Design the holder that keeps 24 patch cords of 6 mm in front of a rack panel. Cords of 5 to 7 mm, plugs on, go in sideways by hand with 20 N at most and must not fall out.

It mounts on a coated 1.5 mm steel face, flat for 19.5 mm above and below the datum, which is the middle of the holder's place on the front. The face has two slots, 15.9 (level) x 3.9 mm with R1.7 corners before the coat takes 0.16 mm off each size, 14.5 mm above and below. A 14 mm wide window cuts the lower bend, from 21.8 to 18.8 mm below the datum and 4.5 mm back. The upper bend has none. Flanges 10 mm deep run behind, their inner faces 20.3 mm from the datum.

Stay within 22.2 mm above and below, and 58 mm forward. The holder carries 10 N for ten years indoors and takes tugs of 50 N forward or sideways. It must fit one way up only. Yearly need: 200,000.

Cords must enter without threading, yet stay in, so the front is closed by two overlapping legs that spring apart. The slit is 3 mm at rest, under the thinnest cord. ABS gives that spring and still carries the bundle.

The ring's band is 52 mm deep and 42 mm high at the back, and 24 cords fill about 54% of the room inside. Its arms close in by 2 degrees, which leaves room to sag and to open inside the height limit. The wall is 3.5 mm at the roots and 3 mm at the front.

Two flat studs, 15.5 x 3.5 mm, fit the slots and are heat-staked behind the sheet. Their width resists sideways prying, and a raised frame bears at the band's edges. A 13 mm tab fits the lower window, so the ring seats only one way up.

It is injection moulded, the tool opening along the 20 mm width, with 2 degrees of draft inside and a slide for the back. A sideways tug brings small spots near yield, so that needs testing.

The part in CadQuery (millimetres):

```python
"""Ring. Split ring. Origin: the middle of its seat on the panel; the arms point to -y."""

from math import radians, tan
import cadquery as cq

UNIT = 44.45
HEIGHT = UNIT - 0.8
SHEET = 1.5  # gauge
BAND = 20
WALL = 3  # of the legs, and of the arms at the front
ROOT = 3.5  # of the back wall, and of the arms there
RING_H = 42
TOP_ARM, BOTTOM_ARM = 52, 44  # from the panel's face
TOE = 2  # degrees, of each arm toward the other: room to sag and to open within the unit
LEG = 29
LEAN = 4  # degrees, of the outer leg toward the inner
BACK_R, FRONT_R = 2, 3.5
ROOT_R, INNER_R = 2, 1.5  # inside, at the back and at the front
TIP_R = 3
EDGE_R = 0.5
OUTER_DRAFT, INNER_DRAFT = 0.5, 2  # degrees
STUD_L, STUD_W, STUD_R, STUD_PITCH = 15.5, 3.5, 1.5, 29
STUD_ROOT_R = 1  # runs out within the seat and in the play of the slot
STUD_LEAD = 0.5  # chamfer on the moulded tip
HEAD_LAP, HEAD_H, HEAD_R = 1.5, 2.5, 1.2
SEAT_L, SEAT_H = 39, 0.5
SEAT_SIDE, SEAT_END, SEAT_R = 1, 2, 1
TAB_W, TAB_T = 13, 2.5
TAB_REACH, TAB_FRONT, TAB_RAMP = 4, 4.5, 6  # behind the panel's face, before it, and its run into the arm
TAB_TAPER = 0.15  # a side, toward its tip
STUD_Z = [-STUD_PITCH / 2, STUD_PITCH / 2]
FLOOR = SEAT_H + ROOT  # the back wall's inner face, from the panel


def make_stud(staked=True):
    """Stud along +z from the panel's face; staked, or straight as moulded."""
    section = cq.Sketch().rect(STUD_L, STUD_W).vertices().fillet(STUD_R)
    base = cq.Workplane("XY", origin=(0, 0, -ROOT / 2))
    # Shank, from within the back wall through the sheet, and head
    shank = base.placeSketch(section).extrude(ROOT / 2 + SHEET, taper=OUTER_DRAFT)
    head = (
        cq.Workplane("XY", origin=(0, 0, SHEET))
        .rect(STUD_L + 2 * HEAD_LAP, STUD_W + 2 * HEAD_LAP)
        .extrude(HEAD_H)
        .edges("|Z").fillet(STUD_R + HEAD_LAP)
        .faces(">Z").edges().fillet(HEAD_R)
    )
    stud = shank.union(head)
    if staked:
        return stud
    # As moulded it holds the plastic of shank and head, and a little length more for draft and chamfer
    length = stud.val().Volume() / shank.faces("<Z").val().Area() + STUD_LEAD * 2 / 3
    return (
        base.placeSketch(section)
        .extrude(length, taper=OUTER_DRAFT)
        .faces(">Z").edges().chamfer(STUD_LEAD)
    )


def make_arm(reach, lean=0):
    """Upper arm with its leg and back wall, from the middle of the band to +x; the back is still to be trimmed."""
    top, slope = RING_H / 2, tan(radians(lean))
    front = top - reach * tan(radians(TOE))  # the arm's front corner
    rise = (top - front) / (reach - SEAT_H)
    tip = (LEG * slope - reach, front - LEG)
    outside = (
        cq.Sketch()
        .polygon([
            tip, (ROOT - SEAT_H, front - LEG),
            (ROOT - SEAT_H, top + ROOT * rise), (-reach, front), tip])
        .vertices("<(1,-1,0)").fillet(FRONT_R)
        .reset()
    )
    # The inside runs on below the leg's tip
    low = (WALL + 2 * LEG * slope - reach, front - 2 * LEG)
    inside = (
        cq.Sketch()
        .polygon([
            low, (-FLOOR, front - 2 * LEG),
            (-FLOOR, top - ROOT), (WALL + WALL * slope - reach, front - WALL), low])
        .vertices("<(1,-1,0)").fillet(INNER_R)
        .reset()
        .vertices(">(1,1,0)").fillet(ROOT_R)
        .reset()
    )
    # Draft on all walls but the back, which a slide forms
    void = cq.Workplane("YZ").placeSketch(inside).extrude(BAND / 2, taper=-INNER_DRAFT)
    return cq.Workplane("YZ").placeSketch(outside).extrude(BAND / 2, taper=OUTER_DRAFT).cut(void)


staked = True

# Band: the outer leg on the upper arm, the inner leg on the lower, and a flat back
behind = cq.Workplane("XZ", origin=(0, -SEAT_H, 0)).rect(2 * BAND, 2 * RING_H).extrude(-2 * ROOT)
ring = make_arm(TOP_ARM, LEAN).union(make_arm(BOTTOM_ARM).mirror("XY")).cut(behind)

# Rounded back corners and leg tips, and a soft rim where the cords rub
ring = ring.faces(">Y").edges("not |Z").fillet(BACK_R)
ring = ring.faces(">X").edges("|Y").fillet(TIP_R)
ring = ring.faces(">X").edges().filter(lambda e: e.Length() > WALL).fillet(EDGE_R)
ring = ring.mirror("YZ", union=True)

# Studs
stud = make_stud(staked).rotate((0, 0, 0), (1, 0, 0), -90)
for z in STUD_Z:
    ring = ring.union(stud.translate((0, 0, z)))
ring = ring.edges(
    cq.selectors.BoxSelector(
        (-STUD_L / 2, -SEAT_H - 0.1, -STUD_PITCH / 2 - STUD_W),
        (STUD_L / 2, -SEAT_H + 0.1, STUD_PITCH / 2 + STUD_W),
    )
).fillet(STUD_ROOT_R)

# Seat, on which the ring bears right out at the band's edges
recess = (
    cq.Workplane("XZ")
    .rect(BAND - 2 * SEAT_SIDE, SEAT_L - 2 * SEAT_END)
    .extrude(ROOT / 2)
    .edges("|Y").fillet(SEAT_R)
)
seat = cq.Workplane("XZ").rect(BAND, SEAT_L).extrude(ROOT / 2).cut(recess)
ring = ring.union(seat)

# Tab, flush with the lower flange
tab = (
    cq.Workplane("YZ", origin=(0, 0, -HEIGHT / 2))
    .polyline([
        (-TAB_FRONT, 0), (TAB_REACH, TAB_TAPER), (TAB_REACH, TAB_T - TAB_TAPER),
        (-TAB_FRONT - TAB_RAMP, TAB_T)])
    .close()
    .extrude(TAB_W / 2, both=True, taper=OUTER_DRAFT)
)
ring = ring.union(tab)

result = ring
```
